- Fixes a machine fence's post to a concrete floor.
- Post: 40 mm square steel tube, cut square, standing on the part's centre and joined to it for good.
- Anchors: two M10 floor anchors. A socket must reach their nuts beside the post.
- The fence runs past on both sides of the post, so the part should take little floor along the fence line.
- Load: a person leaning square to the fence with 200 N, 1 m above the floor.
- Indoors, swept daily.
- 840 a year.

The lean tips the post across the fence, so the anchors belong on either side of the fence line, 104 mm apart. The plate is long that way, 140 mm, and only 50 mm wide along the fence. That leaves 5 mm beside the tube for the weld.

With the plate tipping on its edge, the far anchor pulls 200 N m / 122 mm = 1.6 kN. The same force under the pressed edge acts 50 mm from the post's face and bends the plate with 82 N m. At 8 mm thick that is 154 MPa. At 6 mm it would be 273 MPa, beyond S235's yield.

The 12 mm holes give the M10 anchors some play for drilling errors. Their centres are 32 mm from the post's face, enough for a socket.

Laser cutting makes outline and holes in one pass; the corners are rounded to 6 mm.

The part in CadQuery (millimetres):

```python
"""Post sole."""

import cadquery as cq

POST = 40
SOLE_T = 8

result = (
    cq.Workplane("XY")
    .rect(POST + 10, 140)
    .extrude(SOLE_T)
    .edges("|Z")
    .fillet(6)
    .faces(">Z")
    .workplane(origin=(0, 0, SOLE_T))
    .pushPoints([(0, -52), (0, 52)])
    .hole(12)
)
```
